At the end of each travel a polyurethane buffer runs into a fixed stop. Please design that stop, one part for both the runways and the bridges.

It stands on a welded pad, 90 mm wide across the travel and 18 thick, with two M16 through threads 52 mm apart across the travel. The threads lie 20 mm from the pad's outer edge, the one away from the oncoming buffer. The buffer's face is 64 mm across and centred between the threads, 50 mm above the pad on runways and 52.5 on bridges. It absorbs 800 J in 60 mm; count on twice the average force, 27 kN. The stop must come off with hand tools. 160 a year.

A plain block sawn from S355 bar does this: 40 mm along the travel, 90 wide and 84 high. It backs the whole buffer face, but for half a millimetre at the top on the bridges.

Two 17.5 mm holes run down its full height for M16 × 100 screws, which reach 16 mm into the pad. The hit tips the block about its outer edge, 20 mm from the screws. Each then pulls 27 × 52.5 / 20 / 2 = 35 kN, or 226 MPa on 157 mm², well inside an 8.8 screw.

The 40 mm depth puts that edge flush with the pad's and leaves 11 mm of steel either side of the holes. Sawing and drilling are all it needs.

The model, in build123d:

```python
"""Stop block."""

from build123d import *

UP = (0, 0, 1)
EAST = (1, 0, 0)
NORTH = (0, 1, 0)
SIDES = (-1, 1)


def grid(xs, ys, *z):
    return [(x, y, *z) for x in xs for y in ys]


def both(*values):
    return [s * v for v in values for s in SIDES]


CLEAR = {4: 4.5, 5: 5.5, 6: 6.6, 8: 9, 10: 11, 12: 13.5, 16: 17.5, 20: 22}
STOP = (40, 90, 84)
STOP_SCREWS = grid([0], both(26))


def at(origin, z=UP, x=None):
    return Plane(Vector(*origin), x_dir=x or (NORTH if abs(Vector(z).X) > 0.99 else EAST), z_dir=z).location


def holes(d, points, way=UP, depth=None):
    with Locations(*[at(p, way) for p in points]):
        Hole(d / 2, depth)


def block(x0, x1, y0, y1, z0, z1, r=0, mode=Mode.ADD):
    """A rectangle, with round corners if r is given, extruded along z."""
    with BuildSketch(Plane.XY.offset(z0)) as outline:
        with Locations(((x0 + x1) / 2, (y0 + y1) / 2)):
            RectangleRounded(x1 - x0, y1 - y0, r) if r else Rectangle(x1 - x0, y1 - y0)
    extrude(outline.sketch, z1 - z0, mode=mode)


def slab(length, width, t, r=0, centre=(0, 0), z=0, mode=Mode.ADD):
    block(centre[0] - length / 2, centre[0] + length / 2, centre[1] - width / 2, centre[1] + width / 2, z, z + t, r, mode)


with BuildPart() as piece:
    slab(*STOP)
    holes(CLEAR[16], STOP_SCREWS)

result = piece.part
```
